- The front of a humanoid robot's torso: it covers frame and wiring and carries the voice.
- Datum: middle of the hip axis; y back, z up.
- It meets a rear shell at y = 0.
- The frame's front face is at y = -63, with 5.5 mm holes at x = ±70, z = 260 and 424. The holes can be reached only from behind, and nothing that holds the part may show in front.
- Shoulder drums, 96 mm across, turn about z = 502 from x = ±194 outward. The upper arms pivot at x = ±287. They keep beyond x = ±235 until they swing inward, which they do by up to 30°.
- A neck collar rises through the top: half-round in front, 29.5 mm radius about y = -42, widening to 39 mm each side at y = 0.
- A 50 mm loudspeaker, 14 mm deep, faces forward and 31° up at z = 458. A 6.6 mm microphone sits beside it.
- Loads: bumps and leaning hands.
- 100 a year, with little money for tools.

At 412 mm across the shoulders this is a large smooth piece, and 100 a year justify one soft mould. I use ABS, 3 mm thick, painted silver.

The form is widest and highest at the seam, so it draws straight forward. Everything inside follows that direction with draft: four tubes, two speaker ledges, a microphone socket, and 60 grille holes of 4 mm. None of them needs a slide.

The tubes reach back to the frame at y = -63. Each holds a 7 mm long M5 insert, so the screws come from behind and the front stays clean. The holes are 6.4 mm wide, as an M5 heat-set insert usually takes: a 6 mm hole is 0.4 mm tighter, and the surplus plastic could bulge or split the tube. At the insert the tubes are 10.4 mm outside, which leaves a 2 mm wall. The speaker is bonded to ledges 26 mm long, and the microphone listens through one of the grille's holes.

Flares run out over the shoulder drums to x = ±206 and blend into the trunk with a 36 mm radius. They clear the arms by 29 mm until these swing inward. At the full 30° an arm held out in front, 88 mm wide there, would press about 2 mm into a flare's edge; at 27° it clears the edge by 3 mm. A straight arm that hangs meets the shell much sooner: its elbow, which reaches up to 80 mm from the arm's axis, touches the side just over the hem at about 9°. So the controller must bar every pose in which an arm meets the shell: it stops the inward swing of a straight arm at 27° in front, and at 5° while the arm hangs, which leaves 19 mm. The hem has a rolled bead, which stiffens the free edge.

CAD program (CadQuery, mm):

```python
"""Chest shell."""

import math
import cadquery as cq

BACK = (0, 1, 0)
FRONT = (0, -1, 0)
BOND = 0.05  # for the glue round a part in plastic or rubber
MOULD_DRAFT = math.tan(math.radians(1))
SHOULDER_Z = 502
CHEST_LEVELS = {  # widest and highest at the seam, y = 0, so that both shells draw
    140: [(0, -102), (48, -101), (92, -98), (128, -92), (146, -76), (153, -50), (158, 0), (153, 50), (147, 76), (130, 96), (104, 102), (70, 104), (0, 105)],
    290: [(0, -121), (49, -119), (92, -110), (128, -96), (145, -77), (152, -50), (157, 0), (152, 50), (146, 75), (129, 95), (103, 102), (70, 105), (0, 106)],
    420: [(0, -137), (50, -135), (92, -115), (126, -94), (143, -73), (150, -48), (155, 0), (150, 50), (144, 75), (128, 94), (102, 102), (70, 105), (0, 106)],
    590: [(0, -152), (51, -150), (92, -116), (123, -88), (139, -68), (147, -45), (153, 0), (148, 50), (143, 75), (127, 94), (101, 102), (70, 105), (0, 106)],
}
CHEST_CREASES = (1, 11)
CHEST_ROOF = {
    0: [(-175, 358), (-136, 419), (-100, 480), (-63, 532), (-32, 559), (2, 570), (52, 557), (85, 532), (114, 480), (134, 419), (150, 358)],
    70: [(-175, 358), (-134, 420), (-99, 479), (-61, 530), (-32, 555), (2, 566), (51, 553), (84, 529), (113, 479), (134, 420), (150, 358)],
    150: [(-150, 358), (-114, 420), (-80, 480), (-50, 530), (-28, 551), (0, 558), (39, 551), (68, 530), (96, 480), (118, 420), (138, 358)],
    195: [(-126, 358), (-97, 420), (-69, 480), (-48, 531), (-27, 550), (0, 556), (30, 550), (53, 531), (75, 480), (97, 420), (118, 358)],
    220: [(-114, 358), (-89, 420), (-66, 480), (-47, 531), (-26, 550), (0, 556), (26, 550), (47, 531), (65, 480), (85, 420), (107, 358)],
}
FLARE = ((110, 80, 68), (215, 55, 53))  # out to the shoulder, round below and under the roof above: x, half its depth, and how far it hangs under the axis
FLARE_END, FLARE_BLEND = 206, 36
HEM = [(0, 158), (45, 163), (95, 181), (135, 193), (170, 195)]  # x, z along the front
HEM_BEAD = ((3.5, 3.5), (6.5, 2.3), (10.5, -1.6))  # a rolled lip: height over the hem, and how far it stands proud there
RECESS = (((91, -105.4, 205), (0, -112, 205), (101, -125, 205)), ((20, -112, 340), (0, -113.1, 341), (30, -134, 360)))  # foot and top: floor, its middle, rim
CHEST_R = 6
FRAME_Y = 60
BRACE = 3.04
BRACE_SCREWS = (232, 342, 452)
BRACE_DIAGONAL = (108, 127)
CHEST_BOSS = 70
SHELL_WALL = 3
NECK_D = 73
NECK_NOTCH = (-42, 30, NECK_D / 2 + 3)  # centre and radius of the tongue, half the width at the seam
GRILLE, GRILLE_PITCH, GRILLE_HOLE = (-113.5, 458, 31), (8, 6.5), 4  # y, z and slope of its middle
SPEAKER_BACK = 9
SPEAKER_LEDGE = (26, 3, 23.8)
MICROPHONE = (6.6, 3)
MICROPHONE_SOCKET = (8.8, 2.8)  # outside, depth
INSERT, INSERT_HOLE = 7, 6.4  # heat-set, M5; a tighter hole could split its tube


def facing(point, way):
    """A place at point whose z axis looks along way."""
    return cq.Location(cq.Plane(point, (1, 0, 0), way))


def polar(radius, angle):
    return radius * math.cos(math.radians(angle)), radius * math.sin(math.radians(angle))


def lines(points):
    """The straight edges of an open run."""
    return [cq.Edge.makeLine(a, b) for a, b in zip(points, points[1:])]


def rounded_box(width, depth, radius, centre=(0, 0)):
    x, y = centre
    corners = [cq.Vector(x + sx * width / 2, y + sy * depth / 2, 0) for sx, sy in ((1, 1), (-1, 1), (-1, -1), (1, -1))]
    face = cq.Face.makeFromWires(cq.Wire.makePolygon(corners, close=True))
    return face.fillet2D(radius, face.Vertices()).outerWire()


def wedge(side, *limits):
    """A box that runs from the seam, y = 0, to one side. limits: half its width, its bottom and its top, each at the seam and with its slope in degrees."""
    wires = []
    for y in (0.1, 160):
        x, low, high = (at + y * math.tan(math.radians(slope)) for at, slope in limits)
        corners = [cq.Vector(u, side * y, v) for u, v in ((x, low), (x, high), (-x, high), (-x, low))]
        wires.append(cq.Wire.makePolygon(corners, close=True))
    return cq.Solid.makeLoft(wires, True)


def turned(*profile):
    """A round part through (diameter, z)."""
    return cq.Workplane("XZ").polyline([(d / 2, z) for d, z in profile]).close().revolve(360, (0, 0, 0), (0, 1, 0))


def inset(points, wall):
    """Points of a run from the front round the left side to the back, moved inward by wall."""
    padded = [(-points[1][0], points[1][1]), *points, (-points[-2][0], points[-2][1])]
    moved = []
    for a, p, b in zip(padded, points, padded[2:]):
        first = (cq.Vector(*p) - cq.Vector(*a)).normalized()
        second = (cq.Vector(*b) - cq.Vector(*p)).normalized()
        way = (first + second).normalized()
        moved.append((p[0] - way.y * wall / way.dot(first), p[1] + way.x * wall / way.dot(first)))
    return moved


def contour(z, half, creases, wall=0):
    """An outline through the points of its left half and their mirror images, with a crease at the points named. z: its level, or a height for each point."""
    heights = z if isinstance(z, list) else [z] * len(half)
    left = [cq.Vector(x, y, height) for (x, y), height in zip(inset(half, wall), heights)]
    loop = left + [cq.Vector(-p.x, p.y, p.z) for p in left[-2:0:-1]]
    marks = [*creases, *(len(loop) - k for k in creases[::-1]), len(loop) + creases[0]]
    return cq.Wire.assembleEdges([cq.Edge.makeSpline([loop[k % len(loop)] for k in range(a, b + 1)]) for a, b in zip(marks, marks[1:])])


def stack(levels, creases, wall=0):
    """A symmetric solid through level outlines {z: half outline}."""
    return cq.Solid.makeLoft([contour(z, half, creases, wall) for z, half in levels.items()])


def roof(ribs, floor, wall=0):
    """All that lies under a symmetric surface through ribs {x: [(y, z), ...]}, down to floor."""
    wires = []
    for x in sorted({side * x for x in ribs for side in (1, -1)}):
        rib, points = ribs[abs(x)], []
        for k, (y, z) in enumerate(rib):
            way = (cq.Vector(*rib[min(k + 1, len(rib) - 1)]) - cq.Vector(*rib[max(k - 1, 0)])).normalized()
            points.append(cq.Vector(x, y + way.y * wall, z - way.x * wall))
        rest = [points[-1], cq.Vector(x, points[-1].y, floor), cq.Vector(x, points[0].y, floor), points[0]]
        wires.append(cq.Wire.assembleEdges([cq.Edge.makeSpline(points, parameters=list(range(len(points)))), *lines(rest)]))
    return cq.Solid.makeLoft(wires)


def point(frame, x=0, y=0, z=0):
    return (frame * cq.Location((x, y, z))).toTuple()[0]


def shoulder_flare(side, wall):
    wires, top = [], max(CHEST_LEVELS) + 5
    for x, half, drop in FLARE:
        below = [cq.Vector(side * x, (half - wall) * math.cos(turn), SHOULDER_Z + (drop - wall) * math.sin(turn)) for turn in map(math.radians, range(180, 361, 20))]
        above = [cq.Vector(side * x, half - wall, z) for z in (SHOULDER_Z + 22, SHOULDER_Z + 50, top)]
        run = [*(cq.Vector(p.x, -p.y, p.z) for p in above[::-1]), *below, *above]
        wires.append(cq.Wire.assembleEdges([cq.Edge.makeSpline(run, parameters=list(range(len(run)))), cq.Edge.makeLine(run[-1], run[0])]))
    return cq.Solid.makeLoft(wires, True)


def hem_height(x):
    (x0, z0), (x1, z1) = next((a, b) for a, b in zip(HEM, HEM[1:]) if x <= b[0])
    return z0 + (z1 - z0) * (x - x0) / (x1 - x0)


def hem_bead(wall):
    (low, lower), (high, upper), *_ = CHEST_LEVELS.items()
    wires = [contour(low - 1, lower, CHEST_CREASES, wall - HEM_BEAD[0][1])]
    for rise, proud in HEM_BEAD:
        heights = [(hem_height(x) if y < 0 else HEM[-1][1]) + rise - 0.4 * wall for x, y in lower]
        half = [[u + (v - u) * (z - low) / (high - low) for u, v in zip(a, b)] for a, b, z in zip(lower, upper, heights)]
        wires.append(contour(heights, half, CHEST_CREASES, wall - proud))
    return cq.Solid.makeLoft([*wires, contour(max(heights) + 10, lower, CHEST_CREASES, wall + 8)], True)


def chest_skin(wall=0):
    """The flares blend into the trunk, and one roof runs over all from shoulder to shoulder."""

    def at_flare(edge):
        middle = edge.positionAt(0.5)
        return 400 < middle.z < SHOULDER_Z and FLARE[0][0] < abs(middle.x) < FLARE_END

    skin = (
        cq.Workplane(obj=stack(CHEST_LEVELS, CHEST_CREASES, wall))
        .union(shoulder_flare(1, wall))
        .union(shoulder_flare(-1, wall))
        .edges().filter(at_flare).fillet(FLARE_BLEND + wall)
        .intersect(roof(CHEST_ROOF, 100, wall))
    )
    if not wall:
        skin = (
            skin.faces(cq.selectors.NearestToPointSelector((0, 0, 570)))
            .edges().filter(lambda edge: abs(edge.positionAt(0.5).x) < FLARE[1][0] - 1 if False else abs(edge.positionAt(0.5).x) < FLARE[1][0] - 1)
            .fillet(CHEST_R)
        )
    return skin.cut(chest_recess(wall))


def chest_recess(wall):
    """The trapezoid scoop in the chest: deep at its top, fading out at its foot."""
    wires = []
    for places in RECESS:
        floor, middle, rim = (cq.Vector(x + 0.4 * wall * (x > 0), y + wall, z + 0.6 * wall) for x, y, z in places)
        run = [floor, rim, cq.Vector(-rim.x, rim.y, rim.z), cq.Vector(-floor.x, floor.y, floor.z)]
        wires.append(cq.Wire.assembleEdges([*lines(run), cq.Edge.makeThreePointArc(run[-1], middle, floor)]))
    return cq.Solid.makeLoft(wires, True)


def hem_cut():
    """All under the lower edge of the front shell."""
    curve = [cq.Vector(-x, 0, z) for x, z in HEM[:0:-1]] + [cq.Vector(x, 0, z) for x, z in HEM]
    rest = [curve[-1], cq.Vector(curve[-1].x, 0, 100), cq.Vector(curve[0].x, 0, 100), curve[0]]
    face = cq.Face.makeFromWires(cq.Wire.assembleEdges([cq.Edge.makeSpline(curve), *lines(rest)]))
    return cq.Solid.extrudeLinear(face, cq.Vector(0, -200, -200 * MOULD_DRAFT))


def chest_form():
    """The front half of the skin, between the shoulders' openings, with the bead along its hem."""
    return chest_skin().union(hem_bead(0)).intersect(wedge(-1, (FLARE_END, -1), (min(CHEST_LEVELS) + 1, 3), (600, 0)))


def chest_room():
    return chest_skin(SHELL_WALL).union(hem_bead(SHELL_WALL))


BRACE_MID = BRACE_SCREWS[1]


def diagonal_places(x, y, way):
    """Four places on the bars of a brace."""
    rise = round(x * BRACE_DIAGONAL[1] / BRACE_DIAGONAL[0])
    return [facing((u * x, y, BRACE_MID + v * rise), way) for u in (1, -1) for v in (1, -1)]


def neck_notch():
    """Two circles and the tangents between them."""
    y, ra, rb = NECK_NOTCH
    spread = math.degrees(math.acos((ra - rb) / abs(y)))
    tongue = [(u, y + v) for u, v in (polar(ra, 90 + turn) for turn in (spread, 180, -spread))]
    neck = [polar(rb, 90 + turn) for turn in (-spread, 0, spread)]
    return (
        cq.Workplane("XY", origin=(0, 0, 500))
        .moveTo(*tongue[0])
        .threePointArc(tongue[1], tongue[2])
        .lineTo(*neck[0])
        .threePointArc(neck[1], neck[2])
        .close()
        .extrude(99)
    )


GRILLE_AT = cq.Location((0, *GRILLE[:2]), (1, 0, 0), 90 - GRILLE[2])
SPEAKER_AT = cq.Location((0, SPEAKER_BACK, 0)) * GRILLE_AT
MICROPHONE_AT = point(SPEAKER_AT, 3.5 * GRILLE_PITCH[0], 2 * GRILLE_PITCH[1])


def taper(d, length, start=0):
    """A post or a pin that grows down -z with its draft."""
    return turned((0, -start), (d, -start), (d + 1.2 * (length - start) * MOULD_DRAFT, -length), (0, -length))


def torso_shell(bosses):
    """The front shell, with bosses that grow from its wall."""
    room = chest_room().cut(cq.Workplane().newObject(bosses))
    return chest_form().cut(room).cut(hem_cut()).cut(neck_notch())


def make_chest_shell():
    """Four tubes take the inserts; the speaker is bonded on two ledges, the microphone sits in a socket behind one hole of the grille."""
    tube = taper(INSERT_HOLE + 4, 90).cut(turned((0, 0), (INSERT_HOLE, 0), (INSERT_HOLE, -INSERT), (INSERT_HOLE - 90 * MOULD_DRAFT, -90), (0, -90)))
    tubes = [tube.val().moved(place) for place in diagonal_places(CHEST_BOSS, -FRAME_Y - BRACE, BACK)]
    long, wide, out = SPEAKER_LEDGE
    ledges = [
        cq.Solid.makeLoft(
            [rounded_box(long + more, wide + more, 1, (0, side * out)).moved(cq.Location((0, -y, 0)) * SPEAKER_AT) for more, y in ((0, 0), (0.4, SPEAKER_BACK))],
            True,
        )
        for side in (1, -1)
    ]
    grille = [point(GRILLE_AT, GRILLE_PITCH[0] * (k - 4 + row % 2 / 2), GRILLE_PITCH[1] * (row - 3)) for row in range(7) for k in range(9 - row % 2)]
    outside, deep = MICROPHONE_SOCKET
    holder = taper(outside, 12, -deep).val().moved(facing(MICROPHONE_AT, BACK))
    holder = holder.cut(taper(MICROPHONE[0] + BOND, deep).val().moved(facing(MICROPHONE_AT, FRONT)))
    pin = taper(GRILLE_HOLE, 20).val()
    pins = [pin.moved(facing((x, y + SPEAKER_BACK + 0.5, z), BACK)) for x, y, z in grille]
    return torso_shell([*tubes, *ledges, holder]).cut(cq.Workplane().newObject(pins))


result = make_chest_shell()
```
